In a steering servo, a potentiometer reads the angle of the output gear. A small coupling between the two must turn the sensor's shaft with no lost motion, because any play there makes the steering hunt.

- Output gear: a blind socket, 4.84 mm round with two flats 3.74 mm apart, 3.0 mm deep, opening downwards. The coupling must stay in it for good.
- Potentiometer shaft: 3.0 mm round with two flats 2.0 mm apart, on the same axis. It enters from below and ends 2.7 mm above the socket's mouth.
- The shaft is pushed in blind during assembly, without force that could harm the sensor.
- Torque is only the wiper's friction, over 100° each way.
- 100,000 a year, in a greased gear room.

No play on a moulded hole is hard to hold by tolerance alone, so I let the plastic take up the scatter. The hole clears the shaft, at 3.2 mm round and 2.1 mm across the flats. Four small ribs stand in from its flats and leave 1.94 mm between them. Those are the sizes as moulded: the 0.06 mm press into the gear closes the hole by about as much. In place the ribs stand about 1.88 mm apart and the flats about 2.04 mm, which still clears the shaft. The ribs grip its 2.0 mm by about 0.12 mm, and being narrow they yield instead of loading the sensor.

Acetal suits this: it is springy, slides well and doesn't mind grease. The piece is injection moulded.

Outside it is 4.9 mm round and 3.8 mm across flats, 0.06 mm tight in the socket, and it fills the 3 mm depth. The flats carry the turn. A 0.3 mm chamfer leads it into the gear, and a cone at the lower mouth guides the shaft in. At the flats 0.85 mm of wall remains.

CAD program (build123d, mm):

```python
"""Potentiometer driver. Pressed into the output gear; four crush ribs grip the flats of the potentiometer's shaft"""

from build123d import *

CRUSH_RIB_R = 0.25
LEAD_IN = 0.3
POT_SHAFT_D, POT_FLATS = 3.0, 2.0
DRIVER_D, DRIVER_FLATS, DRIVER_L, DRIVER_PRESS = 4.9, 3.8, 3.0, 0.06  # turns the potentiometer without play
DRIVER_RIB_PITCH = 1.6
UP = (Align.CENTER, Align.CENTER, Align.MIN)


def level(z):
    return Plane.XY.offset(z)


def double_flat(z, d, across):
    """A circle with two flats, which face along Y."""
    with BuildSketch(level(z)) as sketch:
        Circle(d / 2)
        Rectangle(2 * d, across, mode=Mode.INTERSECT)
    return sketch.sketch


with BuildPart() as driver:
    extrude(double_flat(0, DRIVER_D, DRIVER_FLATS), DRIVER_L)
    chamfer(driver.edges().group_by(Axis.Z)[-1], LEAD_IN)
    with BuildSketch():
        add(double_flat(0, POT_SHAFT_D + 0.2, POT_FLATS + 0.1))
        with GridLocations(DRIVER_RIB_PITCH, POT_FLATS - DRIVER_PRESS + 2 * CRUSH_RIB_R, 2, 2):
            Circle(CRUSH_RIB_R, mode=Mode.SUBTRACT)
    extrude(amount=DRIVER_L, mode=Mode.SUBTRACT)
    Cone(POT_SHAFT_D / 2 + 0.05, 0, POT_SHAFT_D / 2 + 0.05, align=UP, mode=Mode.SUBTRACT)

result = driver.part
```
